- Joins the shin tube of a walking exoskeleton to its sprung, unpowered ankle.
- Datum: the ankle pin's axis; heights run up the shin.
- Shin tube: 28 in diameter. Its lower end stands 22 above the pin, with a 6 mm cross hole 10 further up.
- Pin: 8 mm, in a bronze bush 10 outside and 14 long.
- The foot's fork: a slot 15 wide with its floor 13.2 below the pin, and a head rounded to radius 17 about the pin.
- The foot swings 20° each way, and must be stopped there.
- Two rubber springs, 10 in diameter, stand 6.5 in front of and behind the pin. Their free tops are 7.6 below it; they bring the foot back level.
- Worst load: 200 N sideways at the sole, 125 below the pin.
- Indoor use; 200 a year.

A tongue below and a cup above, milled in one piece from 7075, do the whole job.

The tongue is 14 mm thick, which leaves 0.5 mm on each side in the fork. Its flat underside lies 8 mm below the pin, so it squeezes both springs by 0.4 mm when level. It is 33 mm wide. At 20° its corner is 8 cos 20° + 16.5 sin 20° = 13.2 mm below the pin and meets the fork's floor: the tongue is its own stop.

The sideways push gives 200 × 0.125 = 25 N m. Beside the 10 mm bore the section modulus is 23 × 14² / 6 = 751 mm³, so the stress is 33 MPa.

The cup is 36 mm outside and takes 20 mm of the tube in a 28.1 mm bore, for adhesive, with a 6 mm cross hole for a pin. It starts 18 mm above the axis, 1 mm clear of the fork's round head at every angle.

The part in OpenSCAD (millimetres):

```openscad
// Ankle socket.

$fn = 96;

CALF_LEAST = 325;
SOCKET_D = 36;
SOCKET_DEPTH = 20;
TUBE_D = 28;
TUBE_END = -303;
ANKLE_TONGUE = 14;
ANKLE_HEEL = 16.5;
ANKLE_DROP = 8;
STRUT_HALF = 17;

ANKLE_SOCKET_TOP = CALF_LEAST + TUBE_END + SOCKET_DEPTH;

eps = 0.01;

// Bores that something fits into: down from z = 0, with a lead-in at the mouth.
module seat(d, depth, size = 0.5) {
    rotate_extrude()
        polygon([
            [0, -depth],
            [d / 2, -depth],
            [d / 2, -size],
            [d / 2 + size + eps, eps],
            [0, eps]
        ]);
}

module tongue() {
    translate([-ANKLE_HEEL, -ANKLE_DROP, -ANKLE_TONGUE / 2])
        cube([2 * ANKLE_HEEL, ANKLE_DROP + 19, ANKLE_TONGUE]);
}

module tube_socket(low, top) {
    translate([0, low, 0])
        rotate([-90, 0, 0])
            cylinder(d = SOCKET_D, h = top - low);
}

module tube_socket_cuts(top) {
    translate([0, top, 0])
        rotate([-90, 0, 0])
            seat(TUBE_D + 0.1, SOCKET_DEPTH);
    translate([0, top - SOCKET_DEPTH / 2, 0])
        rotate([0, 90, 0])
            cylinder(d = 6, h = SOCKET_D + 2 * eps, center = true);
}

difference() {
    union() {
        tongue();
        tube_socket(STRUT_HALF + 1, ANKLE_SOCKET_TOP);
    }
    tube_socket_cuts(ANKLE_SOCKET_TOP);
    translate([0, 0, ANKLE_TONGUE / 2])
        seat(10, ANKLE_TONGUE + eps);
}
```
